- A robot's control cabinet needs a roof that keeps falling grit out and lifts off for service.
- Datum: centre of the cabinet's floor, underside; x to the rear, z up.
- The cabinet measures 654 mm (x) by 596 mm (y) outside, and its walls end at z = 538. At z = 528 they have 3.7 mm holes for 4.8 mm tapping screws: at x = −250 and 100 in both sides, at y = ±180 in front and back.
- A small blower's steel foot stands on the roof, with holes at x = 267 and 303, y = ±56, for the same screws. Blower and foot weigh about 1.3 kg, and a hose tugs at them.
- The whole stands in an arch 630 mm wide, and the roof must slide in from the rear above the walls.
- Yearly number: 400.

Dust falls from above, so the roof has no vents. It is a shallow tray of 2 mm DC01, laser cut, bent on the brake and powder coated.

- **Size:** 660 × 602 mm outside, which leaves 14 mm a side in the arch. Inside the rims that is 656 × 598 mm, which gives 1 mm of play a side. At exactly the cabinet's 654 × 596 mm there would be none, and the coated roof would jam on the walls. With the play it can sink nearly 2 mm onto the walls, so it is held up while the first screws go in.
- **Rims:** all four edges turn down 24 mm. The screws sit 14 mm below the top, so 10 mm of rim remains under them and covers the joint.
- **Side screws:** eight 5.5 mm holes, clear for the 4.8 mm screws that bite in the cabinet's own holes. No nuts are needed inside.
- **Blower:** four 3.7 mm holes take tapping screws straight into the sheet.

The rims stop short of each other at the corners, so each bends freely and no corner needs welding.

CAD program (CadQuery, mm):

```python
"""Cabinet hood, drawn upside down (turned over about x): z = 0 is its top face, 542 mm above the underside of the cabinet's floor, and its rims point to +z."""

import cadquery as cq


def corners(x, y):
    return [(x, y), (-x, y), (-x, -y), (x, -y)]


CLEAR = {5: 5.5}
CABINET_DEPTH = 650
CABINET_WIDTH = 596
CABINET_HEIGHT = 540
SHEET = 2
END_WALL = CABINET_DEPTH / 2
PILOT_HOLE = 3.7
HOOD_LIP = 24
HOOD_PLAY = 1  # a side, between the rims and the cabinet's coated walls
HOOD_SCREWS = {"X": (-180, 180), "Y": (-250, 100)}  # along each pair of opposite walls
HOOD_SCREW_LEVEL = CABINET_HEIGHT - 12
STAND_LENGTH = 70
STAND_HOLES = [(x - 5, y) for x, y in corners(18, 56)]
STAND_X = END_WALL - STAND_LENGTH / 2
HOOD_LENGTH = CABINET_DEPTH + 4 * SHEET + 2 * HOOD_PLAY
HOOD_WIDTH = CABINET_WIDTH + 2 * SHEET + 2 * HOOD_PLAY
HOOD_RADIUS = SHEET  # inside the bends


def channel(plane, size, length):
    """A sheet with a flange bent up at both sides, centred on the plane."""
    bend = HOOD_RADIUS + SHEET
    half = size / 2
    return (
        cq.Workplane(plane)
        .moveTo(-half, HOOD_LIP)
        .vLineTo(bend)
        .tangentArcPoint((bend, -bend))
        .hLineTo(half - bend)
        .tangentArcPoint((bend, bend))
        .vLineTo(HOOD_LIP)
        .hLine(-SHEET)
        .vLineTo(bend)
        .tangentArcPoint((-HOOD_RADIUS, -HOOD_RADIUS))
        .hLineTo(bend - half)
        .tangentArcPoint((-HOOD_RADIUS, HOOD_RADIUS))
        .vLineTo(HOOD_LIP)
        .close()
        .extrude(length / 2 - bend, both=True)
    )


def screw_holes(plane, places, reach):
    """Drills for the screws in two opposite rims."""
    level = CABINET_HEIGHT + SHEET - HOOD_SCREW_LEVEL
    return (
        cq.Workplane(plane)
        .pushPoints([(along, level) for along in places])
        .circle(CLEAR[5] / 2)
        .extrude(reach, both=True)
    )


stand_holes = (
    cq.Workplane("XY")
    .pushPoints([(STAND_X + x, y) for x, y in STAND_HOLES])
    .circle(PILOT_HOLE / 2)
    .extrude(SHEET)
)

result = (
    channel("XZ", HOOD_LENGTH, HOOD_WIDTH)
    .union(channel("YZ", HOOD_WIDTH, HOOD_LENGTH))
    .cut(screw_holes("YZ", HOOD_SCREWS["X"], HOOD_LENGTH))
    .cut(screw_holes("XZ", HOOD_SCREWS["Y"], HOOD_WIDTH))
    .cut(stand_holes)
)
```
